Four undriven wheels of a tracked robot each turn on a fixed stub, which must bear 2 kN across it at 53 mm from the hull's face when the robot drops off a kerb, together with 400 N sideways at the tread, 132 mm from the axis. From that face, an aluminium bracket holds the stub in a 19.97 mm bore from 3.2 to 39 mm, with a recess 27 mm across on the hull's side; then come the inner rings of two 20 mm bearings, which must slide on by hand, with spacers, up to 80 mm, where a washer and an M8 screw clamp them against the bracket. It works in mud and water, and 240 are needed a year.

The bracket's end is where the stub is loaded most: 2,000 N × 14 mm = 28 N·m, plus 400 N × 132 mm = 53 N·m from the side. On 20 mm diameter, 81 N·m is 103 MPa. Tempered 42CrMo4 bar bears several times that, and all the forms are round, so I turn it. This steel rusts in mud and water, so the stub is blackened, and greased under the bearings' rings and spacers when they go on.

One diameter can't be both tight in the bracket and free in the bearings. The rear part is 20.01 mm, a press fit of 0.04, and from 38 mm on it is 19.98, so the bearings slide. The short taper between them lies inside the bracket's bore.

It is pressed in from the hull's side. A head 26 mm across and 3 thick then bears in the recess, so the pull of the M8 screw can't draw it out.

The stub ends at 79.5 mm, half a millimetre short, so the washer clamps the rings and not the stub. The thread is 20 deep and stops well short of the loaded section.

The part in CadQuery (millimetres):

```python
"""Idler axle."""

import cadquery as cq

LEAD_IN = 0.5
PRESS = 0.02
WHEEL_OUT = 53
HUB_H = 26
AXLE_D = 20
IDLER_BEARINGS = (39, 63)
IDLER_HEAD = (26, 3)
IDLER_GAP = 1


def make_idler_axle():
    """Pressed into its bracket from behind; the end screw clamps the wheel's bearings on it."""
    (head, deep), nose, end = IDLER_HEAD, IDLER_BEARINGS[0], WHEEL_OUT + HUB_H + IDLER_GAP - 0.5
    press_r, slip_r = (AXLE_D + PRESS / 2) / 2, (AXLE_D - PRESS) / 2
    return (
        cq.Workplane("XZ")
        .polyline([
            (0, 0.2),
            (head / 2, 0.2),
            (head / 2, deep + 0.2),
            (press_r, deep + 0.2),
            (press_r, nose - 4),
            (slip_r, nose - 1),
            (slip_r, end),
            (0, end),
        ])
        .close()
        .revolve(360, (0, 0), (0, 1))
        .faces("<Z or >Z")
        .edges()
        .chamfer(LEAD_IN)
        .faces(">Z")
        .workplane(origin=(0, 0, end))
        .hole(8, 20)
    )


result = make_idler_axle()
```
